This piece turns a piston's 18.83 mm stroke into the travel of two gripper jaws. Datum: the piston axis, and the middle height of the part that drives the jaws, at the top of the stroke.
- Jaws: one each side of the plane x = 0, each with a slot 30 mm across flanks and 10.05 mm deep from that plane, with 0.8 mm radii in its floor's corners, 34 degrees from the axis. Its lower end leans toward +y on the +x side and toward -y on the other.
- Room: roof 8.09 mm above the datum, floor 26.91 mm below it.
- Housing: 12.8 mm hole and a seal for a 12.7 mm shaft.
- Piston: underside 35.94 mm up, with a 12.75 mm recess 8 mm deep; an M6 screw reaches 6.3 mm down from the recess's end.
- Fixed guide pin, 7.95 mm, from below: its tip is 2.89 mm above the datum, and 21.71 mm above the middle height when down.
- Loads: 998 N up, 1,086 N down; up to 1,610 N sideways if one jaw is blocked.
- 400 a year.

Shaft and drive are one piece of 16MnCr5, so no joint sits between them. It is turned from bar, the two crossed ribs are milled from both sides, then it is case hardened and ground, and the shaft is hard chromed for its seal.

The ribs are 14 mm high, which leaves 1.09 mm to roof and floor at the ends of the stroke. They are 29.92 mm across the flanks and 10 mm thick. On the way down the jaws push 805 N each, 10 mm apart, so they twist the piece with 8 N m, and the ribs' sides bear that on the slot floors.

The guide bore is 8 mm and 30 mm deep, because the pin reaches 28.7 mm into it at the bottom. At the top 9.9 mm still overlap. The shaft keeps a 2.3 mm wall round the bore. Its M6 thread is 8 mm deep, so it lies wholly inside the piston's recess.

The model, in CadQuery:

```python
"""Wedge. Two crossed ribs under the shaft; the origin is the middle of the ribs."""

import math
import cadquery as cq

JAW_STROKE = 12.7
WEDGE_ANGLE = 34  # from the piston's axis
PISTON_STROKE = JAW_STROKE / math.tan(math.radians(WEDGE_ANGLE))
DRILL_POINT = 118
LEAD_ANGLE = 30  # of every edge that a seal passes
HEIGHT = 93.9
PLATE_T = 6.35
CHANNEL = 35  # square
JAW_Z = PLATE_T + CHANNEL / 2
CAP_SET_IN = 3.2
CAP_TOP = HEIGHT - CAP_SET_IN
CAP_T = 6
CAP_RECESS_DEPTH = 2.5
CAP_Z = CAP_TOP - CAP_T
STOP_H = 0.5
LAND = 1
WEAR_GROOVE_W = 2
SEAL_GROOVE_W = 3.5
WEAR_GROOVES = (STOP_H + LAND, STOP_H + 3 * LAND + WEAR_GROOVE_W + SEAL_GROOVE_W)
MAGNET_SEAT = WEAR_GROOVES[1] + WEAR_GROOVE_W + LAND
MAGNET_T = 3
CLIP_GROOVE_W = 1.3
CLIP_GROOVE = MAGNET_SEAT + MAGNET_T
HUB_COLLAR = 1.7
PISTON_H = CLIP_GROOVE + CLIP_GROOVE_W + HUB_COLLAR
PILOT_DEPTH = 8
PISTON_Z = CAP_Z + CAP_RECESS_DEPTH - PISTON_H
SHAFT_HOLE = 12.8
SHAFT_PLAY = 0.14
RIB_PLAY = 0.08
SHAFT_D = SHAFT_HOLE - SHAFT_PLAY
SHAFT_LEAD = 1
SHAFT_ROOT_R = 0.4
SHAFT_TAP_DEPTH, SHAFT_DRILL_DEPTH = PILOT_DEPTH, 11  # the soft, tapped end lies wholly in the piston
SLOT_W = 30
RIB_W, RIB_T, RIB_ROOT_R, RIB_EDGE = SLOT_W - RIB_PLAY, 10, 1, 1
RIB_H = 14  # stays over 1 clear of the channel's roof and of the plate at the piston's stops
SLOT_WAY = (0, math.sin(math.radians(WEDGE_ANGLE)), -math.cos(math.radians(WEDGE_ANGLE)))  # down the slot on the +x side
WEDGE_D = 45  # over the tips of the ribs
WEDGE_Z = JAW_Z + PISTON_STROKE / 2
SHAFT_TOP = PISTON_Z + PILOT_DEPTH - WEDGE_Z
GUIDE_BORE_D, GUIDE_BORE_DEPTH = 8, 30
GUIDE_DRILL_D, GUIDE_DRILL_DEPTH = 7.6, 31
M6 = (6, 1, 5, 6.6)
REAM_CHAMFER = 0.3


def point_length(d):
    """Length of a twist drill's point."""
    return d / 2 / math.tan(math.radians(DRILL_POINT / 2))


def blind_hole(d, depth):
    """A drilled hole with its point, down from the origin."""
    return (
        cq.Workplane("XZ")
        .polyline([(0, 0), (d / 2, 0), (d / 2, -depth), (0, -depth - point_length(d))])
        .close()
        .revolve(360, (0, 0), (0, 1))
    )


wedge = (
    cq.Workplane("XY")
    .cylinder(RIB_H, WEDGE_D / 2)
    .intersect(cq.Workplane("XY").box(2 * RIB_T, 2 * WEDGE_D, 2 * RIB_H))
)

# Each rib's flanks run past the middle plane, so that their root radius clears the jaw; their chamfers clear the slot's corners
flank_x, flank_y = RIB_T - RIB_ROOT_R, (RIB_W + WEDGE_D) / 2
flanks = (
    cq.Sketch()
    .push([(flank_x, flank_y), (flank_x, -flank_y)])
    .rect(2 * RIB_T, WEDGE_D)
    .reset()
    .vertices()
    .fillet(RIB_ROOT_R)
)
for side in (1, -1):
    plane = cq.Plane(
        origin=(0, 0, 0), xDir=(side, 0, 0), normal=(0, side * SLOT_WAY[1], SLOT_WAY[2])
    )
    wedge = wedge.cut(
        cq.Workplane(plane).workplane(offset=-WEDGE_D).placeSketch(flanks).extrude(2 * WEDGE_D)
    ).cut(
        cq.Workplane(plane)
        .workplane(offset=-WEDGE_D)
        .pushPoints([(RIB_T, RIB_W / 2), (RIB_T, -RIB_W / 2)])
        .polygon(4, 2 * RIB_EDGE)
        .extrude(2 * WEDGE_D)
    )

# Shaft, with the piston screw's thread above and the guide pin's bore below
shaft = (
    cq.Workplane("XZ")
    .polyline([
        (0, 0),
        (SHAFT_D / 2, 0),
        (SHAFT_D / 2, SHAFT_TOP - SHAFT_LEAD),
        (SHAFT_D / 2 - SHAFT_LEAD * math.tan(math.radians(LEAD_ANGLE)), SHAFT_TOP),
        (0, SHAFT_TOP),
    ])
    .close()
    .revolve(360, (0, 0), (0, 1))
)
wedge = (
    wedge.union(shaft)
    .edges(cq.selectors.NearestToPointSelector((0, 0, RIB_H / 2)))
    .fillet(SHAFT_ROOT_R)
)

major, _, drill, countersink = M6
wedge = (
    wedge.faces(">Z")
    .workplane()
    .cskHole(major, countersink, 90, depth=SHAFT_TAP_DEPTH)
    .cut(blind_hole(drill, SHAFT_DRILL_DEPTH).translate((0, 0, SHAFT_TOP)))
)
wedge = (
    wedge.faces("<Z")
    .workplane()
    .cskHole(GUIDE_BORE_D, GUIDE_BORE_D + 2 * REAM_CHAMFER, 90, depth=GUIDE_BORE_DEPTH)
    .cut(
        blind_hole(GUIDE_DRILL_D, GUIDE_DRILL_DEPTH)
        .rotate((0, 0, 0), (1, 0, 0), 180)
        .translate((0, 0, -RIB_H / 2))
    )
)

result = wedge
```
